- Gives a beech drawer front the look of the teak furniture around it.
- The front's face is flat, 467 mm wide and 103.5 mm high measured upright. It leans back 7° from the vertical.
- A fixed panel of the same height, 469 mm wide, sits 19 mm to its left. The two must read as one pair in colour and figure.
- Fingers rub the lower edge each time the drawer is opened.
- It may add up to 2 mm to the front's thickness.
- Indoors, with dry winters and damp summers.
- 300 a year.

Only the look is asked for, so a thin skin is enough: sliced teak veneer, 0.6 mm thick, pressed onto the beech. A thicker sawn teak facing would pull harder on the front as the seasons change.

The face leans, so the veneer is taller than the front: 103.5 / cos 7° = 104.3 mm. Its length is the front's 467 mm.

For a matching pair, this piece and the neighbouring panel's veneer are cut from one leaf. Each is cut 3 mm over at every edge, so that a slip in the press bares no beech. The leaf then needs 473 + 475 = 948 mm of length plus saw cuts, and 104.3 + 6 = 110.3 mm of width; the model shows the veneer as trimmed. Leaves are sawn in a pack, the veneer is sanded flush at the edges once pressed, and varnish guards the lower edge against fingers.

The model, in CadQuery:

```python
"""Drawer veneer."""

from math import cos, radians
import cadquery as cq

WIDTH = 1000
UNDER, TOP = 600, 745  # underside of the case, writing surface
SIDE_T = 22
BOARD = 18
VENEER = 0.6
INNER = WIDTH / 2 - SIDE_T
DECK = TOP - BOARD  # underside of top and lid
DRAWER_PLAY = 1
RAIL_T = 22
SILL = UNDER + RAIL_T
WALL_H = DECK - SILL
FRONT_LEAN = 7
BAY_W = INNER - BOARD / 2
HEAD_ROOM = 1.5  # over both fronts and the sides: the beech swells by about 1 across its grain
DRAWER_W, DRAWER_H = BAY_W - 2 * DRAWER_PLAY, WALL_H - HEAD_ROOM

result = (
    cq.Workplane("XY")
    .box(DRAWER_W, VENEER, DRAWER_H / cos(radians(FRONT_LEAN)), centered=(True, False, False))
    .translate((0, -VENEER, 0))
)
```
